The posts that hold up the top deck of a racing quadcopter are yours. Each stands between two flat plates 30 mm apart. Measure from its foot, on its axis.

- An M3 screw enters each end by 6 mm. The lower one is tightened to 0.6 N·m, which pulls about 1,000 N; the upper one gets 0.4 N·m.
- Soft sleeves with 5.8 mm bores are pushed on by hand and must grip without glue. One kind covers the height from 0 to 29.7 mm, the other the top 9.6 mm. Both need a 6 mm diameter to grip, over at least 6 mm of length at each end.

The battery above loads the four posts with 19 N in hard turns, and crashes add side knocks. A post may weigh 2 g. It will see rain and grass. 4,000 are needed a year.

At 2 g, steel is out: this shape holds 0.56 cm³, which is 4.4 g in steel and 1.6 g in aluminium. I use 7075-T6 for strong threads, turned from bar and anodised black against the wet.

Both ends are 6 mm across for 7 mm, which gives the sleeves their grip. Between them the post narrows over 2 mm to a 4.6 mm waist. This saves about 0.5 g, and the long sleeve slides on more easily because it rubs only at the ends.

The threads are 7.5 mm deep, so a screw that enters 6 mm never bottoms. The drill goes to 9.5 mm and just reaches the waist, where 1 mm of wall is left round the 2.5 mm hole. Beside the thread, the 1,000 N pull gives 1,000 / 21.2 = 47 MPa. The ends have 0.3 mm chamfers, and the two halves are alike, so the post fits either way up.

CAD program (build123d, mm):

```python
"""Standoff. Waisted, and tapped M3 at both ends."""

from build123d import *

POST_LENGTH = 30
M3, M3_PITCH = 3, 0.5
POST_D, POST_WAIST_D = 6, 4.6
POST_END, POST_TAPER, POST_CHAMFER = 7, 2, 0.3
POST_THREAD, POST_DRILL_DEPTH = 7.5, 9.5

end, waist = POST_D / 2, POST_WAIST_D / 2
half = [(0, 0), (end - POST_CHAMFER, 0), (end, POST_CHAMFER), (end, POST_END), (waist, POST_END + POST_TAPER)]
with BuildPart() as part:
    with BuildSketch(Plane.XZ):
        Polygon(*half, *[(r, POST_LENGTH - z) for r, z in half[::-1]], align=None)
    revolve()
    with Locations(Plane.XY.offset(POST_LENGTH), Plane.YX):
        Hole(M3 / 2, POST_THREAD)
        Hole((M3 - M3_PITCH) / 2, POST_DRILL_DEPTH)

result = part.part
```
